In a machining station a V-belt rises from the motor bay through a slot in the oil tray. This part keeps the tray's oil and chips from running down that slot. The slot is 24 mm wide and 116 mm long, with 6 mm corners, in a 2 mm steel floor. The belt is 13 mm wide, and its two strands together span 97 mm, centred in the slot. Oil may stand 20 mm deep between emptyings. The underside of a fixed plate lies 36 mm above the floor. There is no load beyond splashing and a scraper now and then. Three a year.

A dam has to stand round the slot, higher than 20 mm of oil but below the plate at 36 mm. At 30 mm it leaves 10 mm against splashes and 6 mm of air above.

Rectangular hollow section of 30 × 120 × 2 mm has the right shape already. One saw cut gives a closed ring without a corner joint that could leak, and three pieces a year would not repay folding one from sheet. Inside it measures 26 × 116 mm, so it surrounds the slot and leaves the belt 6.5 mm on each side and more than 9 mm at each end.

S235 welds to the steel tray all round, and that seam is the seal. The tray is painted afterwards with the collar in place.

CAD program (build123d, mm):

```python
"""Belt collar. Its origin is the middle of its underside, which stands on the tray's floor; z is up."""

from typing import NamedTuple
from build123d import *

RIGHT = (1, 0, 0)
BACK = (0, 1, 0)
FRONT = (0, -1, 0)


class Room(NamedTuple):
    """The space that a prismatic piece fills, in the machine's coordinates."""
    x0: float
    x1: float
    y0: float
    y1: float
    z0: float
    z1: float

    at = property(lambda s: Pos(s.x0, s.y0, s.z0))
    size = property(lambda s: (s.x1 - s.x0, s.y1 - s.y0, s.z1 - s.z0))
    x = property(lambda s: (s.x0 + s.x1) / 2)
    y = property(lambda s: (s.y0 + s.y1) / 2)
    z = property(lambda s: (s.z0 + s.z1) / 2)

    def datum(self):
        """Lets features be placed by the machine's coordinates."""
        return Locations((-self.x0, -self.y0, -self.z0))

    def plan(self):
        """Sketch plane on the underside, in the machine's x and y; it extrudes upward."""
        return Plane(origin=(-self.x0, -self.y0, 0))

    def face(self):
        """Sketch plane on the back, in the machine's x and z; it extrudes to the front."""
        return Plane(origin=(-self.x0, self.y1 - self.y0, -self.z0), x_dir=RIGHT, z_dir=FRONT)

    def end(self):
        """Sketch plane on the left end, in the machine's y and z; it extrudes to the right."""
        return Plane(origin=(0, -self.y0, -self.z0), x_dir=BACK, z_dir=RIGHT)


STAND_Z = 850
TRAY_T = 2
TRAY_Z = STAND_Z + TRAY_T
SPINDLE_Y = 190
BELT_X = 308
BELT_COLLAR, BELT_COLLAR_T = Room(BELT_X - 15, BELT_X + 15, SPINDLE_Y - 60, SPINDLE_Y + 60, TRAY_Z, TRAY_Z + 30), 2  # keeps oil and chips out of the motor bay


def outline(points, r=0):
    """A polygon; a point may carry the radius of its corner."""
    with BuildSketch(mode=Mode.PRIVATE) as sketch:
        with BuildLine():
            Polyline(*[p[:2] for p in points], close=True)
        make_face()
        for p in points:
            if radius := (p[2] if len(p) > 2 else r):
                fillet(sketch.vertices().sort_by_distance((*p[:2], 0))[0], radius)
    face = sketch.sketch.face()
    return face if face.normal_at().Z > 0 else -face


def plate(plane, points, t, r=0, mode=Mode.ADD):
    """The polygon, drawn on that plane and extruded along its normal."""
    extrude(plane * outline(points, r), t, dir=plane.z_dir, mode=mode)


def square_tube(w, h, t, r, length):
    for a, mode in ((0, Mode.ADD), (t, Mode.SUBTRACT)):
        plate(Plane.XY, [(x * (w / 2 - a), y * (h / 2 - a)) for x, y in ((-1, -1), (1, -1), (1, 1), (-1, 1))], length, r - a, mode)


with BuildPart() as collar:
    square_tube(*BELT_COLLAR.size[:2], BELT_COLLAR_T, 2 * BELT_COLLAR_T, BELT_COLLAR.size[2])

result = collar.part
```
